Two soft bellows meet on the back of a finger, and air must pass from one to the next. Design the joint between their necks.

Each neck is 5.4 mm long with a 7.3 mm bore. It has two hollow beads, 8.1 mm inside, centred 1.4 and 3.55 mm from its mouth. The necks sit in two steel eyes of 8.3 mm bore and 1.2 mm strip, whose outer faces are 12 mm apart; each neck starts at an outer face and points inward. Your part has to be pushed in through one of these eyes.

Pressure runs from -70 to +170 kPa. Opening a clenched fist can pull on a neck with about 18 N. The necks are TPU and will relax with time, yet the joint must stay tight. A worn bellows should come off by hand. Yearly need: 540,000.

Two necks of 5.4 mm leave 1.2 mm between their mouths, and that is the collar's length. The collar is 8.2 mm across, so it passes the 8.3 mm eye.

A stem 3.6 mm long reaches into each neck. At 7.7 mm it stretches the bore by 0.4 mm, which relaxed TPU may lose, so the seal is a raised ring of 8.2 mm between the two beads, where it stretches the neck by 0.9 mm. An 8.1 mm barb lies in the outer bead; it stands 0.2 mm above the stem, and catches only that deep against the pull. The hold is to be tested. The stems end 0.6 mm short of the eyes, so nothing clamps the neck there and a worn bellows can be pulled off.

It is moulded in acetal, in two halves that open sideways and free the rings and barbs. A core pin from each end forms the 5 mm bore, with 0.6 degrees of draft toward the middle.

The model, in OpenSCAD:

```openscad
// Connector.

$fn = 96;

NECK_L = 5.4;
BEADS = [1.85, 4];  // along the neck; they snap through the eye, and the first catches behind it
ANCHOR_SPAN = 12;  // over the two eyes of a double anchor
SPIGOT_BORE = 5;
CONNECTOR_D = 8.2;
STEM_D = 7.7;
STEM_L = 3.6;
STEM_BARB = 0.2;
STEM_LEAD = 0.5;
STEM_RING_D = 8.2;  // a connector's ring stretches the neck by 0.9 between its two beads, and seals there; it passes through the eyes
STEM_RING_L = 0.4;
RIB_DRAFT = 0.6;

// The root of a stem in a bellows' neck, as [radius, z]; its barb catches in the outer bead.
function stem_barb(barb_d, lead) =
    let (r = STEM_D / 2, bead = NECK_L - BEADS[1])
    [[r, 0], [r, bead - STEM_BARB], [barb_d / 2, bead - STEM_BARB / 2], [r, bead + lead]];

// The outside of a connector's stem, with its sealing ring, from root to tip.
function stem() =
    let (
        r = STEM_D / 2,
        crest = STEM_L - 2 * STEM_LEAD,
        seal = [
            [r, crest - STEM_RING_L],
            [STEM_RING_D / 2, crest - STEM_RING_L / 2],
            [STEM_RING_D / 2, crest]
        ]
    )
    concat(stem_barb(STEM_D + 2 * STEM_BARB, STEM_LEAD), seal, [[r - STEM_LEAD, STEM_L]]);

half = ANCHOR_SPAN / 2 - NECK_L;
bore = SPIGOT_BORE / 2;
side = stem();

rotate_extrude()
    polygon(concat(
        [[bore, -half - STEM_L]],
        [for (i = [len(side) - 1 : -1 : 0]) [side[i][0], -half - side[i][1]]],
        [[CONNECTOR_D / 2, -half], [CONNECTOR_D / 2, half]],
        [for (p = side) [p[0], half + p[1]]],
        [[bore, half + STEM_L], [bore - (half + STEM_L) * tan(RIB_DRAFT), 0]]
    ));
```
